Six status lamps sit on a circuit board, but people read them on the lid above. Bring the light up.

Heights are from the board's top. The lamps are in a row along y, 5 mm apart, and stand about 1 mm high. The lid's inner face is at 11.2 and its outer face at 13.2, with a 2.6 mm hole over each lamp. From the -x side, five arms of another part come in between the lamps at heights 9.5 to 11.1; they are 1.6 mm wide and end 0.8 mm past the row. Each has a leg there, 1.6 mm square, that runs down between the lamps to 1.2 mm above the board. The +x side is free for 6 mm.

It is dropped in before the lid closes and must then stay put with no screws or glue. Dust must not fall through the holes. 1,500 a year.

Six loose rods would be a nuisance to fit, so one clear moulding carries them all. Polycarbonate passes the light and stands knocks at the lid.

Each rod is 2.4 mm thick where it enters the lid and tapers slightly toward both ends for the mould. It fills its hole to 0.1 mm below the outer face, but with 0.1 mm of room all round. That stops grit, not fine dust. The lid's designer is therefore asked for a clear self-adhesive film, 5 x 31 mm, on the outer face, centred over the six holes. It closes them, with 1.2 mm to stick on at either side. The lower end stops 1.2 mm above the board, just over the lamp.

The arms block the space between the rods, so the plate that joins them lies beside the row, on the free side. It is 4.6 x 30.6 mm and 1.6 thick. Short links, 1.6 mm wide, reach each rod and pass between the arms.

Two legs under the plate stand on the board, and the plate's top is 0.1 mm under the lid. Closing the lid therefore holds the piece.

Until then it would not stand on plain feet. Its centre of mass lies about 1.3 mm outside them, toward the rods, so it would tip 0.2 mm down onto the lamps. The rods' tops would then lean about 0.6 mm, with 0.1 mm of room in the holes, and the lid would catch on them. The legs therefore end in ribbed pins, 1.6 mm over the ribs and 1.5 mm long, pressed into two 1.5 mm holes in the board. The ribs narrow at the tip, so that the pins find their holes.

The board's designer is asked for these holes, unplated, 4.5 mm from the row on its free side and 28 mm apart: 1.2 mm past the last lamp toward +y, and 1.8 mm past the last one toward -y.

The part in build123d (millimetres):

```python
"""Light guide. Six rods on a plate under the lid, each from its lamp on the board; z from the lid's lower rim, 5.8 mm above the board's top."""

from build123d import *

BASE_H = 13.4
LID_LOW = 7.4
BOX_WALL = 2
LAMP_X, LAMP_Y, LAMP_PITCH, LAMPS, LAMP_D = -11, 26, 5, 6, 2.6
BAR_Y = 13.2
GUIDE_T, GUIDE_GAP, LED_GAP = 1.6, 0.1, 1.2   # plate's thickness, its gap under the lid, and the rods' lower ends above the legs' feet
PIN_D, PIN_L = 1.6, 1.5           # pins under the legs, pressed into 1.5 mm holes in the board: over their ribs, and length
BOARD_T, BOARD_Z = 1.6, 6


def lamps():
    return [(LAMP_X, LAMP_Y - i * LAMP_PITCH) for i in range(LAMPS)]


def legs():
    return [(LAMP_X + 4.5, BAR_Y + i * 14) for i in (-1, 1)]


GUIDE_TOP = LID_LOW - BOX_WALL - GUIDE_GAP   # from the lid's lower rim, as all heights in the guide; BASE_H and BOARD_Z are from the base's underside
GUIDE_FOOT = BOARD_Z + BOARD_T - BASE_H      # on the board

with BuildPart() as p:
    with BuildSketch(Plane.XY.offset(GUIDE_TOP)):
        with Locations((LAMP_X + 3.5, BAR_Y)):
            Rectangle(4.6, 30.6)
        with Locations(*lamps()):
            Rectangle(1.8, 1.6, align=(Align.MIN, Align.CENTER))
    extrude(amount=-GUIDE_T)
    with BuildSketch(Plane.XY.offset(GUIDE_TOP)) as rods:
        with Locations(*lamps()):
            Circle(LAMP_D / 2 - 0.1)
    extrude(amount=LID_LOW - GUIDE_TOP - 0.1, taper=0.5)
    extrude(rods.sketch, amount=GUIDE_FOOT + LED_GAP - GUIDE_TOP, taper=0.5)
    with BuildSketch(Plane.XY.offset(GUIDE_TOP - GUIDE_T)):
        with Locations(*legs()):
            Circle(1.3)
    extrude(amount=GUIDE_FOOT - GUIDE_TOP + GUIDE_T, taper=0.5)
    with Locations(*[(x, y, GUIDE_FOOT) for x, y in legs()]):
        Cylinder(PIN_D / 2 - 0.1, PIN_L, align=(Align.CENTER, Align.CENTER, Align.MAX))
    with BuildSketch(*[Plane((x, y, GUIDE_FOOT), x_dir=(1 - i, i, 0), z_dir=(i, i - 1, 0)) for x, y in legs() for i in (0, 1)]):
        Polygon((-PIN_D / 2, 0), (-PIN_D / 2, -1), (-0.6, -PIN_L), (0.6, -PIN_L), (PIN_D / 2, -1), (PIN_D / 2, 0), align=None)   # crossed ribs, narrower at the tip
    extrude(amount=0.1, both=True)

result = p.part
```
